A motor leaves the factory with its power connector open to dust and knocks until the customer plugs in a cable. Design the cover for that time.

- The connector's shell is a metal tube 34.9 mm across, with a 0.7 mm bevel at its rim. Its top 12.7 mm is smooth; below that comes a thread.
- The shell stands 18.5 mm above a square flange, on which screw heads rise by 4 mm.
- The cover must stay on in transport, whichever way up the box lies, and come off by hand without a tool.
- It is thrown away after use, so it should cost next to nothing.
- Up to 19 mm above the shell's rim is free.
- Yearly number: 12,000.

Friction on the smooth part of the shell is enough, so this is a single moulding with no thread or catch. LDPE is cheap, and soft enough to stretch over the metal and to spring off the mould.

The skirt is 12 mm deep, so it stays on the smooth tube and ends above the screw heads. Its bore is 34.3 mm under the lid, 0.6 less than the shell, and widens by 1 degree a side to about 34.7 at the mouth, where the shell's bevel leads it on. It grips all the way from the bevel to the mouth. The stretch is greatest just below the shell's bevel, at 0.58 / 34.3, or 1.7%, and falls to 0.5% at the mouth.

A bore only 0.2 less than the shell would be too little for transport. LDPE grows by about 0.02% per degree and the metal by about a tenth of that, so at 50 °C, 30 degrees above the workshop, the bore has gained 0.18 mm on the shell and such a cap could shake off. Moulded bores also vary by some 0.2 mm either way, which could take so small a grip even in the cool. Hence the 0.6. At 60 °C, with a bore 0.2 too wide, 0.58 - 0.24 - 0.2 leaves over 0.1 mm of grip. The cap still comes off by hand: with a modulus of 200 MPa and a friction of 0.3 the pull is some 65 N at first, and less once the plastic has relaxed.

The skirt's wall thins from 1.6 mm to about 1.2 at the mouth, which keeps it supple. The lid is 1.5 mm thick and 41.5 across, so a 2 mm lip stands out all round for the fingers. A small dimple in its middle keeps the gate's stub below the surface.

CAD program (OpenSCAD, mm):

```openscad
// Power cap.

$fn = 180;

DRAFT = 1;
CORE_DRAFT = 2;
POWER_D = 34.9;
POWER_CAP = [41.5, 37.5, 13.5, 1.5];  // rim, skirt, height, lid
CAP_DIMPLE = 2;
CAP_DIMPLE_DEPTH = 0.3;
CAP_GRIP = 0.6;  // heat and moulding spread can take 0.44 of it
ARC_STEPS = 16;

// How far a drafted wall leans over its depth.
function lean(depth, angle = CORE_DRAFT) = depth * tan(angle);

function xy(p) = [p[0], p[1]];
function unit(v) = v / norm(v);

// Points of the arc that rounds corner b between its neighbours a and c.
function fillet(a, b, c, radius) =
    let (
        u = unit(a - b),
        v = unit(c - b),
        half = acos(u * v) / 2,
        centre = b + unit(u + v) * radius / sin(half),
        start = b + u * radius / tan(half) - centre,
        from = atan2(start[1], start[0]),
        sweep = -sign(cross(u, v)) * (180 - 2 * half)
    )
    [for (i = [0 : ARC_STEPS])
        let (t = from + sweep * i / ARC_STEPS)
        centre + radius * [cos(t), sin(t)]];

// A closed outline through [u, v] or [u, v, corner radius].
module profile(points) {
    n = len(points);
    polygon([
        for (i = [0 : n - 1])
            let (p = points[i])
            each len(p) > 2
                ? fillet(xy(points[(i + n - 1) % n]), xy(p), xy(points[(i + 1) % n]), p[2])
                : [p]
    ]);
}

// Origin under the lid; the thin, tapered skirt stretches over the shell.
module dust_cap(rim, skirt, height, lid, shell) {
    grip = (shell - CAP_GRIP) / 2;
    depth = height - lid;
    rotate_extrude()
        profile([
            [0, 0],
            [grip, 0],
            [grip + lean(depth, DRAFT), -depth],
            [skirt / 2 - lean(depth, DRAFT), -depth],
            [skirt / 2, 0, 0.4],
            [rim / 2, 0],
            [rim / 2 - lean(lid), lid, 0.5],
            [CAP_DIMPLE / 2, lid],
            [CAP_DIMPLE / 4, lid - CAP_DIMPLE_DEPTH],
            [0, lid - CAP_DIMPLE_DEPTH]
        ]);
}

dust_cap(POWER_CAP[0], POWER_CAP[1], POWER_CAP[2], POWER_CAP[3], POWER_D);
```
